Three copper switch blades, 4.8 mm thick at 80 mm pitch, must turn 38 degrees as one on a 12 mm square steel core, insulated at 600 V from it and from each other; each has a 38 mm hub with a 20 mm square hole, its sides parallel to the core's. Along the axis from the middle blade, bearings of 30.4 mm bore lie at 40 and 103 mm each way in barriers up to 3.3 mm thick, the core runs from 125 mm at the drive end to 110 mm at the other, the drive crank's inner face is at 121 mm, and the drive shaft's fixed bush begins at 125.4 mm; beside each blade, contact mouths stand 15.6 mm from the axis. A spring snaps the core round with about 10 N m, and if a blade sticks the handle can add 200 N x 0.287 m / 2.06 = 28 N m; arcs burn nearby, the air reaches 40 °C, and we make 1,000 switches a year.

About 38 N m has to pass from a steel core to copper blades through an insulator. I compression-mould SMC round the core and blades as inserts: its glass fibre carries the load, and it doesn't soften beside warm copper. The full torque is still to be tested.

The sleeve is 20 mm square over the 12 mm core, so 4 mm of insulation lies between core and blades. It fills the blades' square holes, and the torque goes through flat sides instead of relying on a bond.

Rings of 30 mm diameter clasp each blade on both faces and lock it in place, 0.6 mm clear of the contact mouths. Rings of the same diameter form the four journals, with 0.2 mm of play all round. Collars of 38 mm flank the two inner barriers with about 1 mm on each side; they stop the rotor from sliding away from the crank, and lengthen the path between phases. Toward the crank, the core's end meets the shaft's bush first, after 0.4 mm. A last ring ends just short of the crank. The rings' faces slope 3.5 degrees, so they leave the mould.

The model, in FreeCAD:

```python
"""Rotor. A square sleeve on the steel core, with journals, collars that flank the barriers, and cheeks that lock the blades."""

import math

import FreeCAD as App
import Part
from FreeCAD import Vector

HEAVY = 4
PITCH, POLE_Y = 80, -92
POLES = (-PITCH, 0, PITCH)
BLADE_T = 4.8
ROTOR_SQUARE = 20
CORE = 12
CORE_END = 110
JOURNAL_D = 30
BARRIERS = (-103, -PITCH / 2, PITCH / 2, 103)
CRANK_Y = 33  # the drive crank's outer face, on the same scale as POLE_Y, the middle blade


def make_bar(side, z0, z1):
    return Part.makeBox(side, side, z1 - z0, Vector(-side / 2, -side / 2, z0))


def make_rotor_core():
    return make_bar(CORE, POLE_Y - CRANK_Y, CORE_END)


def make_ring(z, d, w):
    rim = w / 2 - d / 2 * math.sin(math.radians(3.5))
    profile = Part.makePolygon([
        Vector(0, 0, z - w / 2),
        Vector(d / 2, 0, z - rim),
        Vector(d / 2, 0, z + rim),
        Vector(0, 0, z + w / 2),
        Vector(0, 0, z - w / 2),
    ])
    return Part.Face(profile).revolve(Vector(0, 0, 0), Vector(0, 0, 1), 360)


end = POLE_Y - CRANK_Y + HEAVY + 2.2
sleeve = make_bar(ROTOR_SQUARE, end, BARRIERS[-1]).rotated(Vector(0, 0, 0), Vector(0, 0, 1), 45)

rings = [(z, JOURNAL_D, 7) for z in BARRIERS] + [(z, JOURNAL_D, 11) for z in POLES] + [(end, JOURNAL_D, 5)]
rings += [(z + s * 3.6, JOURNAL_D + 8, 4) for z in BARRIERS[1:3] for s in (-1, 1)]
solids = [make_ring(z, d, w) for z, d, w in rings]
rotor = solids[0].multiFuse(solids[1:])

# the blades' hubs sit between the cheeks, around the square
for z in POLES:
    rotor = rotor.cut(Part.makeCylinder(19, BLADE_T, Vector(0, 0, z - BLADE_T / 2)))

rotor = rotor.fuse(sleeve)
rotor = rotor.cut(make_rotor_core().rotated(Vector(0, 0, 0), Vector(0, 0, 1), 45))

result = rotor.removeSplitter()
Part.show(result)
```
